- Frames one 1134 mm end of a solar module. Sizes run from the frame's outer face and the laminate's mid-plane.
- Laminate: 5 mm thick, edge 3 mm inside. Lap it 8 mm or more, with at least 0.5 mm of silicone all round.
- Cells start 22.5 mm inside and also use light from behind.
- Side rails meet it in 45° mitres. Their front is 12 mm wide and 7.1 mm ahead of mid-plane; their back is 22.9 mm behind.
- Corner keys: legs 9.08 mm wide, from 1.5 mm inside; 14.6 mm high, centred 12.5 mm behind. Teeth 0.8 mm deep face inward, the first 24.5 mm from the corner. The joint must lock and carry earth current.
- Held at its corners. Snow of 5400 Pa acts on a 196 mm strip, 1.06 N/mm; a rack beam 392 mm away takes the rest. Wind from behind gives 770 N.
- Outdoors for 30 years, -40 to +85 °C; rainwater must drain.
- Our punch presses cannot take metre-long pieces.
- 2,000,000 a year.

Snow sizes this rail: 1.06 N/mm x 1134² / 8 = 170,000 Nmm. A 4 mm front lip and 3 mm rear flange put the metal far from the neutral axis, for a section modulus of about 1310 mm³ and 130 MPa. 6061-T6 yields at 240 MPa; 6063-T5, at about 145 MPa, would leave little.

This relies on the laminate reaching the rack beam. Otherwise the rail takes a triangular 1740 N and 250 MPa, so it needs a test.

The section is extruded, mitred and anodised. Its 6.2 mm groove laps the glass by 9 mm and leaves 0.6 mm for silicone on each face. The flange is 18 mm wide and ends 4.5 mm short of the cells; a 32 mm one would cover 9.5 mm of them.

One 9 x 14.8 mm chamber takes the keys. Its 1.5 mm inner wall is staked in behind the first tooth, to lock the corner and break through the anodising for earthing, which needs a test.

Two 8 mm drains sit astride that wall, so each empties both the chamber and the gutter behind the glass. They are drilled, as the presses are too short.

The front drains through two notches. The lip stands 4.6 mm proud of the glass, and where this rail is the lower one, at tilts under 24° the puddle behind a plain lip would reach the cells and leave its dirt there. So a notch 10 mm wide and 3 mm deep is milled across the lip 80 mm from each end. The 1.6 mm step that remains keeps water off the cells down to a tilt of 9°. With 1 mm of lip left, the section modulus there falls to about 700 mm³, but so near the corner the snow bends the rail little and the stress stays under 70 MPa.

The part in build123d (millimetres):

```python
"""Short rail."""

from build123d import *

WIDTH = 1134
DEPTH = 30
GLASS_T, FILM_T = 2, 0.5
GLASS_FACE = FILM_T + GLASS_T
LIP_W = 12
WALL, LIP_T, SHELF_T, RAIL_R, SEAL_T = 1.5, 4, 2, 0.4, 0.6
SHORT_FLANGE_W = 18
FLANGE_T = 3
GROOVE_Z = GLASS_FACE + SEAL_T
FRONT_Z = -GROOVE_Z - LIP_T
REAR_Z = FRONT_Z + DEPTH
CHAMBER_W, CHAMBER_H = LIP_W - 2 * WALL, REAR_Z - FLANGE_T - GROOVE_Z - SHELF_T
CHAMBER_Z = REAR_Z - FLANGE_T - CHAMBER_H / 2
DRAIN_D = 8
DRAIN_END = 50
DRAIN_DEPTH = 3.5
DRAIN_POINT = 0.3 * DRAIN_D
NOTCH_W = 10
NOTCH_DEPTH = 3
NOTCH_END = 80
KEY_LEG = 29
KEY_TIGHT = 0.08
KEY_LEAD = 2
TEETH = 4
TOOTH_PITCH = 4
TOOTH_H = 0.8
STAKE_H = 8
TOOTH_X = [KEY_LEG - KEY_LEAD - (n + 1) * TOOTH_PITCH for n in range(TEETH)]
ON_FLOOR = (Align.CENTER, Align.CENTER, Align.MIN)


def rail_section(flange):
    """Glass groove, key chamber and flange, measured inward from the outer face."""
    with BuildSketch() as section:
        Polygon((0, FRONT_Z), (LIP_W, FRONT_Z), (LIP_W, -GROOVE_Z), (WALL, -GROOVE_Z), (WALL, GROOVE_Z),
                (LIP_W, GROOVE_Z), (LIP_W, REAR_Z - FLANGE_T), (flange, REAR_Z - FLANGE_T), (flange, REAR_Z),
                (0, REAR_Z), align=None)
        with Locations((LIP_W / 2, CHAMBER_Z)):
            Rectangle(CHAMBER_W, CHAMBER_H, mode=Mode.SUBTRACT)
            with GridLocations(CHAMBER_W - 2 * RAIL_R, CHAMBER_H, 2, 2):  # reliefs for the key's sawn edges
                Circle(RAIL_R, mode=Mode.SUBTRACT)
        fillet(section.face().outer_wire().vertices(), RAIL_R)
    return section.sketch


def drain_holes(length):
    """Astride the inner wall, so that each drains both the chamber and the gutter behind the glass."""
    return [(side * (length / 2 - DRAIN_END), LIP_W - WALL / 2) for side in (-1, 1)]


def rail(length, flange, staked):
    with BuildPart() as bar:
        with BuildSketch(Plane.YZ):
            add(rail_section(flange))
        extrude(amount=length / 2, both=True)
        for side in (-1, 1):
            split(bisect_by=Plane((side * length / 2, 0, 0), z_dir=(-side, -1, 0)))
        with Locations((0, 0, REAR_Z - DRAIN_DEPTH)), Locations(drain_holes(length)):
            Cylinder(DRAIN_D / 2, DRAIN_DEPTH, align=ON_FLOOR, mode=Mode.SUBTRACT)
        if staked:  # the inner wall is punched in behind each key's first tooth, clear of the short rail's flange
            for y, mode in ((LIP_W, Mode.SUBTRACT), (LIP_W - WALL, Mode.ADD)):
                with BuildSketch(Plane.XY.offset(CHAMBER_Z)):
                    with Locations((length / 2 - WALL - TOOTH_X[0], y)):
                        Polygon((0, 0), (0, KEY_TIGHT - TOOTH_H), (TOOTH_PITCH / 2, 0), align=None)
                    mirror(about=Plane.YZ)
                extrude(amount=STAKE_H / 2, both=True, mode=mode)
    return bar.part


staked = True

with BuildPart() as bar:
    add(rail(WIDTH, SHORT_FLANGE_W, staked))
    with Locations((0, 0, REAR_Z - DRAIN_DEPTH)), Locations(drain_holes(WIDTH)):
        Cone(DRAIN_D / 2, 0, DRAIN_POINT, rotation=(180, 0, 0), align=ON_FLOOR, mode=Mode.SUBTRACT)
    with Locations((0, LIP_W / 2, FRONT_Z)), GridLocations(WIDTH - 2 * NOTCH_END, 0, 2, 1):
        # notches across the lip drain the front of the glass; the cutter runs out on both sides
        Box(NOTCH_W, 2 * LIP_W, 2 * NOTCH_DEPTH, mode=Mode.SUBTRACT)

result = bar.part
```
